Each half of a drone's spray boom folds back for transport; this piece holds its hinge on the landing gear.

Datum: the axis of a 20 mm rail that runs fore and aft (y), with an upright 4.5 mm hole at y 0. The boom turns on an upright M6 bolt at x 35.3, y 0. Its fork is 20 wide and 20 high, ends 10 behind the bolt, and has an 8.1 mm slot at mid-height, which reaches 28 from the bolt along the boom. With the boom outward, the +y corner of the fork's end is rounded at 10 about the bolt, so that it can swing back; the other corner is square. A 5.97 mm spring pin in the fork, 20 from the bolt along the boom, enters 4.5 from below. It must lock the boom pointing outward (+x) and back (+y).

A knock on the boom puts 1,430 N sideways on the pin. The brace pushes inward with 260 N. The tank's floor is 18 above the rail's axis. Spray wets everything. Four hundred a year.

The pin's 1,430 N sets the material: 6061 aluminium, milled from solid and anodised.

A collar 26 mm across and 20 long goes round the rail. It is bonded, with an M4 bolt through the rail's own hole, and stays 5 below the tank. A 20 × 20 block runs from it to 0.1 mm short of the fork, so the fork's end can bear on it as a stop.

From the block an 8 mm leaf reaches into the fork's slot, with 0.1 of play. It is rounded at 27 about the bolt, which leaves 4 mm outside the two lock holes. These are 6.03, one outward and one back, each 20 from the 6.1 mm bolt hole.

Less its chamfer the pin bears on 4 mm: 1,430 / (4 × 5.97) = 60 MPa. Where leaf meets block, 28.6 N m on a section 20 × 8 gives 54 MPa.

The part in CadQuery (millimetres):

```python
"""Boom bracket. Round the side rail; its leaf carries the boom's pivot, and the plunger's holes for open and folded."""

import math
import cadquery as cq


def sin(angle): return math.sin(math.radians(angle))


def cos(angle): return math.cos(math.radians(angle))


CLEAR = {3: 3.4, 4: 4.5, 5: 5.5, 6: 6.6}  # clearance holes
SLIP = 0.2
Z_ARM = 360
PLATE, FRAME_H = 2.5, 40
Z_FLOOR = Z_ARM - FRAME_H / 2
Z_BELLY = Z_FLOOR - PLATE
LOCK_HOLE = 6.03
LEG_D = 20
LEG_X = 85
SPLAY = 13.5
Z_RAIL = 168
RAIL_AT = (Z_BELLY - Z_RAIL) / cos(SPLAY)
RAIL_X = LEG_X + RAIL_AT * sin(SPLAY)
BOOM_PIVOT = 161
BOOM_FOLD = 90
FORK = 20
COLLAR_D = 26
LEAF_T, LEAF_R, LEAF_PLAY, BOOM_LOCK = 8, 27, 0.1, 20
BOOM_BORE = 6.1


def polar(r, angle):
    return r * cos(angle), r * sin(angle)


def around(r, angles):
    return [polar(r, a) for a in angles]


BRACKET_REACH = BOOM_PIVOT - RAIL_X
LEAF_HOLES = [(BRACKET_REACH + x, y) for x, y in around(BOOM_LOCK, (0, BOOM_FOLD))]


def leaf():
    bounds = (
        cq.Workplane("XY")
        .box(2 * LEAF_R, 2 * LEAF_R, LEAF_T, centered=(False, False, True))
        .translate((BRACKET_REACH - FORK / 2 - LEAF_PLAY, -FORK / 2, 0))
    )
    return (
        cq.Workplane("XY")
        .moveTo(BRACKET_REACH, 0)
        .circle(LEAF_R)
        .extrude(LEAF_T / 2, both=True)
        .intersect(bounds)
    )


def rods(d, places):
    return cq.Workplane("XY").pushPoints(places).circle(d / 2).extrude(FORK, both=True)


block = cq.Workplane("XY").box(
    BRACKET_REACH - FORK / 2 - LEAF_PLAY, FORK, FORK, centered=(False, True, True)
)

bracket = (
    cq.Workplane("XZ")
    .circle(COLLAR_D / 2)
    .extrude(FORK / 2, both=True)
    .union(block)
    .edges("|Y").edges("<X")
    .fillet(6)
    .cut(cq.Workplane("XZ").circle((LEG_D + SLIP) / 2).extrude(FORK, both=True))
    .union(leaf())
    .cut(rods(LOCK_HOLE, LEAF_HOLES))
    .cut(rods(CLEAR[4], [(0, 0)]))
    .cut(rods(BOOM_BORE, [(BRACKET_REACH, 0)]))
)

result = bracket
```
